A small round lamp shines down on the glass in a drinks machine, through the roof of the bay. It needs a clear window that keeps splashes away from it.

- Roof: 3 mm thick. Its hole is 21.6 mm across for the lowest 0.8 mm, then opens at 45 degrees to 26 mm at the upper face.
- The window is put in from above and must not stick out below the roof.
- Lamp: 22 mm across, 3 mm thick, self-adhesive, lies on top of the window and has to be centred over the hole.
- Splashes of spirits, juice and cleaning water from below; up to 60 °C in transport.
- Two in each machine, 100 a year.

A plug with a 45 degree cone suits this hole: it centres itself, can't fall through, and gives a broad ring for the glue that seals it. It measures 20 mm across at the small face, which lies flush with the roof, and 26 at the top of the cone.

Above the roof it continues as a cylinder to 7 mm in all. A recess 22.4 across and 3 deep takes the lamp with 0.2 mm play all round, and leaves 4 mm of clear plastic under it.

I print it in clear PETG, which stands the heat, on its small face, so the cone grows outwards without support. It is filled solid, since hollow infill would show as a pattern in the light. Printed plastic is a little cloudy, which spreads the light; a lamp doesn't need a clear view.

CAD program (OpenSCAD, mm):

```openscad
// Lamp lens.

$fn = 96;

WALL = 3;
LAMP_D = 22;
LAMP_T = 3;
LENS_D = 20;
LENS_H = 7;
eps = 0.01;

module bore(d, depth) {
    translate([0, 0, -depth])
        cylinder(d = d, h = depth + eps);
}

module lens() {
    difference() {
        rotate_extrude()
            polygon([
                [0, 0],
                [LENS_D / 2, 0],
                [LENS_D / 2 + WALL, WALL],
                [LENS_D / 2 + WALL, LENS_H],
                [0, LENS_H]
            ]);
        translate([0, 0, LENS_H])
            bore(LAMP_D + 0.4, LAMP_T);
    }
}

lens();
```
